Hair and grit wind up round the side brushes of a floor robot and creep into the plain bearing above. Something has to close the ring-shaped gap where the brush's neck passes through the robot's floor.

Interfaces, from the brush's upright axis and the floor's underside:
- the hole in the floor is 11.5 mm across;
- the neck is 9 mm across, turns at 150 rpm and has 0.12 mm of play in its bearing;
- the brush hub, 24 mm across, turns with its top face 0.7 mm below the floor, and can rise by 0.15 mm when the brush is pushed up.

The part stays on the robot when the brush is taken off for cleaning. It must add hardly any drag to a drive of 0.03 N m, and it runs dry or slightly damp. We need 120,000 a year.

There is only 0.7 mm between the floor and the turning hub, so a moulded lip seal has no room. A flat ring does. I cut it from felt, which may touch the neck all round: it gives way to the 0.12 mm of play, drags little and catches fibres in its own.

The bore is 9 mm, the same as the neck, so it wipes without being stretched. The outside is 15 mm. Over the 11.5 mm hole that leaves a ring 1.7 mm wide to glue to the floor's underside.

At 0.5 mm thick it lies 0.2 mm clear of the hub, but only 0.05 mm when the brush is pushed up. A thick film of glue can use that up, and the felt then rubs lightly on the hub until the brush drops again. A steel-rule die cuts both circles at one stroke. The felt will wear and clog in time; it can be peeled off and replaced once the brush is off.

CAD program (CadQuery, mm):

```python
"""Felt seal. Its lower face lies on z = 0, and the floor's underside on z = 0.5."""

import cadquery as cq

NECK_D = 9

seal = cq.Workplane("XY").circle(15 / 2).circle(NECK_D / 2).extrude(0.5)

result = seal
```
